On top of a press frame, the motor's platform has to be carried above a narrower deck. Two of these supports stand side by side, 180 mm apart, each in an upright plane across the motor's shaft.

Measured from the deck's top face and the motor's centre line:
- Deck: mild steel, 25 mm thick, from 105 mm in front of the line to 195 mm behind it.
- Platform: steel, 20 mm thick, 470 mm deep and centred on the line. Its underside is 272 mm above the deck.
- Worst load on one support: 6 kN down, from the motor's weight and the pull of its overhung belts. Motor vibration comes on top.
- The deck's joints are made before the frame is stress-relieved.
- Painted, indoors.
- 40 presses a year, so 80 pieces.

The platform wants support near its front and rear edges, but the deck reaches only 105 mm forward of the motor's line. So the support is narrow at the foot and wide at the top.

I cut it from one 30 mm plate of S235. Flame-cutting gives the whole outline without joints, and the same steel welds to deck and platform. Two legs, 24 mm wide, stand between 46 and 70 mm from the line, well on the deck. Sloping arms carry uprights 26 mm wide, whose outer edges are 194 mm from the line, under a platform that reaches 235 mm.

Each upright takes 3 kN, 123 mm outside the middle of its leg. That bends the 36 mm deep waist between the legs with 369 N m, or about 57 MPa, which leaves room for vibration. The height is 272 mm, and the edges round both faces are broken by 0.3 mm for the paint.

The part in build123d (millimetres):

```python
"""Motor stand, drawn lying flat: x is the distance from the motor's centre line, y the height above the deck's top face, z runs through the plate."""

from build123d import *

EDGE_BREAK = 0.3  # of edges that a hand meets; on plate and sheet it is ground by hand before painting
WALL_T = 25
FRAME_TOP = 2797
PLATFORM_Z = 3094
STAND_T = 30


def outline(points):
    """A polygon; a third number rounds that corner."""
    with BuildSketch(mode=Mode.PRIVATE) as sketch:
        with BuildLine():
            Polyline(*[p[:2] for p in points], close=True)
        make_face()
        for u, v, r in (p for p in points if len(p) > 2):
            fillet(sketch.vertices().sort_by_distance((u, v, 0))[0], r)
    return sketch.sketch


def both_halves(points):
    return [*points, *[(-p[0], *p[1:]) for p in reversed(points)]]


def slab(sketch, z0, z1, place=Location(), mode=Mode.ADD):
    """A sketch or polygon, extruded from z0 to z1 of a place."""
    face = place * Pos(0, 0, z0) * (outline(sketch) if isinstance(sketch, list) else sketch)
    extrude(face, amount=z1 - z0, dir=place.z_axis.direction, mode=mode)


def break_edges(plate):
    """All round both faces of a cut plate."""
    levels = plate.edges().group_by(Axis.Z)
    chamfer([*levels[0], *levels[-1]], EDGE_BREAK)


high = PLATFORM_Z - FRAME_TOP - WALL_T
with BuildPart() as stand:
    slab(both_halves([(46, 88), (46, 0), (70, 0), (70, 94), (194, 138), (194, high), (168, high), (168, 162), (48, 124)]), 0, STAND_T)
    break_edges(stand)

result = stand.part
```
